The air outlet on top of our dehumidifier needs a lid that the user sets by hand anywhere between shut and upright, and that stays there.

Datum is the hinge axis, which lies 5.2 mm below the cabinet's top. The opening runs from 13 mm behind the axis to 41 mm ahead of it and is 202.6 mm long. The top slopes 1 degree, and the shut lid should lie flush with it; a ledge 3 mm below the surface carries its front edge. In each end wall, 101.8 mm from the middle and 2.4 mm thick, is a seat 5.2 mm wide, open upward. Once the lid is in, the cabinet's top goes on over the seats and closes them, its underside 2.7 mm above the axis. Rubber rings of 5 mm bore and 1.5 mm section are available to go between lid and wall.

Warm dry air at about 40 °C passes. Loads are a finger's push and the lid's own weight. We build 100,000 a year.

A plain plate does the job: ABS, injection moulded, 3 mm thick to match the ledge, 52.5 × 201.2 mm. That leaves 0.5 mm at the front edge and 0.7 mm at each end.

The hinge axis lies below the plate, so an ear 10 mm wide and 2.5 mm thick comes down at each end and carries a 5 mm pivot. The pivot stands 5 mm out, through the ring and right through the wall's seat.

Between ear and wall there is 1.2 mm for a 1.5 mm ring, so the ring is squeezed and brakes the hinge. It has little to hold: 33 g with its centre 14 mm from the axis is 4.5 N·mm, or 2.3 for each ring.

The upper edges are rounded by 0.8 mm. The mould parts at the plate's underside and steps down to the axis at the pivots, so it needs no slides.

The part in FreeCAD (millimetres):

```python
"""Flap, drawn level about the hinge axis; shut, it is turned 1 degree to follow the cabinet's top."""

from math import radians, tan
import FreeCAD as App
import Part
from FreeCAD import Vector

WALL = 2.5
DRAFT = 1
LEAST = 0.6
SLOPE = tan(radians(DRAFT))
TOP = 485
SEAM = 5
FLAP_X, FLAP_Y, FLAP_T, FLAP_PIN = (16, 68.5), 100.6, 3, 5
FLAP_PIVOT = Vector(28, 0, 479.4)
FLAP_TOP = TOP - (FLAP_PIVOT.x - SEAM) * SLOPE - FLAP_PIVOT.z

plate = Part.makeBox(
    FLAP_X[1] - FLAP_X[0],
    2 * FLAP_Y,
    FLAP_T,
    Vector(FLAP_X[0] - FLAP_PIVOT.x, -FLAP_Y, FLAP_TOP - FLAP_T),
)
plate = plate.makeFillet(3, [e for e in plate.Edges if e.BoundBox.ZLength > FLAP_T / 2])
plate = plate.makeFillet(0.8, [e for e in plate.Edges if e.BoundBox.ZMin > FLAP_TOP - 0.1])

ear_h = FLAP_TOP - FLAP_T + 4.5
inset = ear_h * tan(radians(LEAST))
parts = []
for s in (-1, 1):  # ears and pivots
    # the wedge narrows along its own Y, which is turned to point down
    ear = Part.makeWedge(
        -5, 0, -WALL / 2, -WALL / 2 + inset, -5 + inset,
        5, ear_h, WALL / 2, WALL / 2 - inset, 5 - inset,
    )
    ear.Placement = App.Placement(
        Vector(0, s * (FLAP_Y - WALL / 2), FLAP_TOP - FLAP_T),
        App.Rotation(Vector(1, 0, 0), -90),
    )
    pivot = Part.makeCylinder(FLAP_PIN / 2, 6, Vector(0, s * (FLAP_Y - 1), 0), Vector(0, s, 0))
    parts += [ear, pivot]

result = plate.multiFuse(parts).removeSplitter()
Part.show(result)
```
